400 bearings a year are needed for the chain-tensioning wheel of a crawler robot, which turns at about 61 rpm under 80 N in hot water, grease and degreaser. The wheel is 7.2 mm wide with a 12 mm bore; it turns on a fixed shoulder screw whose 8 mm shoulder stands 12 mm out from an arm's face and ends under a 13 mm head. To run in line with its chain, the wheel's near side must stay 3.4 mm from the arm's face, give or take 0.2 mm.

Load and speed are low: 80 N on 8 × 11.85 mm is 0.8 MPa, at 0.03 m/s. A plain bush does, and has no seals or balls for the wash to ruin. Phosphor bronze runs on the steel shoulder even when the grease has been washed out.

The bush presses into the wheel with 0.05 mm of interference. The bore is 8.1 mm; if it closes in by that whole amount, 0.05 mm of play is left.

A collar 17 mm across and 3.2 mm thick spaces the wheel from the arm. The whole bush is 11.85 mm long. ISO 7379 lets the 12 mm shoulder be up to 0.25 mm longer, so the bush floats by 0.15 to 0.4 mm, and the wheel stays between 3.2 and 3.6 mm from the arm. A bush of 11.6 mm would do on a shoulder of exactly 12 mm, but on the longest it would float by 0.65 mm, and the wheel could stand 3.85 mm from the arm, 0.25 mm too far. The plain end stands 1.45 mm out of the wheel, so that bronze, and not the wheel, rubs on the screw's head. It is turned complete, with a bevel to start the press.

The part in CadQuery (millimetres):

```python
"""Wheel bush. z = 0 is the collar's face against the wheel; the arm lies toward -z."""

import cadquery as cq

LEAD_IN = 0.5
TRACK_X = 109
TOOTH_W = 7.2
SPROCKET_X = TRACK_X - TOOTH_W / 2
WHEEL_BORE = 12
ARM_X = 96
ARM_T = 12
SHOULDER_D, SHOULDER_L, SHOULDER_OVER = 8, 12, 0.25  # ISO 7379; the shoulder may be longer by SHOULDER_OVER
BUSH_PLAY, BUSH_PRESS, BUSH_COLLAR_D = 0.1, 0.05, 17
C = LEAD_IN
WHEEL_BUSH_COLLAR = SPROCKET_X - ARM_X - ARM_T / 2 - 0.2
WHEEL_BUSH_L = SHOULDER_L + SHOULDER_OVER - 0.4 - WHEEL_BUSH_COLLAR  # floats by 0.4 on the longest shoulder
WHEEL_BUSH_SKIN = [(BUSH_COLLAR_D, -WHEEL_BUSH_COLLAR), (BUSH_COLLAR_D, 0), (WHEEL_BORE + BUSH_PRESS, 0), (WHEEL_BORE + BUSH_PRESS, WHEEL_BUSH_L - C), (WHEEL_BORE - C, WHEEL_BUSH_L)]
WHEEL_BUSH_BORE = [(SHOULDER_D + BUSH_PLAY, -WHEEL_BUSH_COLLAR), (SHOULDER_D + BUSH_PLAY, WHEEL_BUSH_L)]


def half_section(skin, bore):
    """The section of a turned piece, ready to be revolved about z."""
    return cq.Workplane("XZ").polyline([(d / 2, z) for d, z in skin + bore[::-1]]).close()


bush = half_section(WHEEL_BUSH_SKIN, WHEEL_BUSH_BORE).revolve(360, (0, 0, 0), (0, 1, 0))

result = bush
```
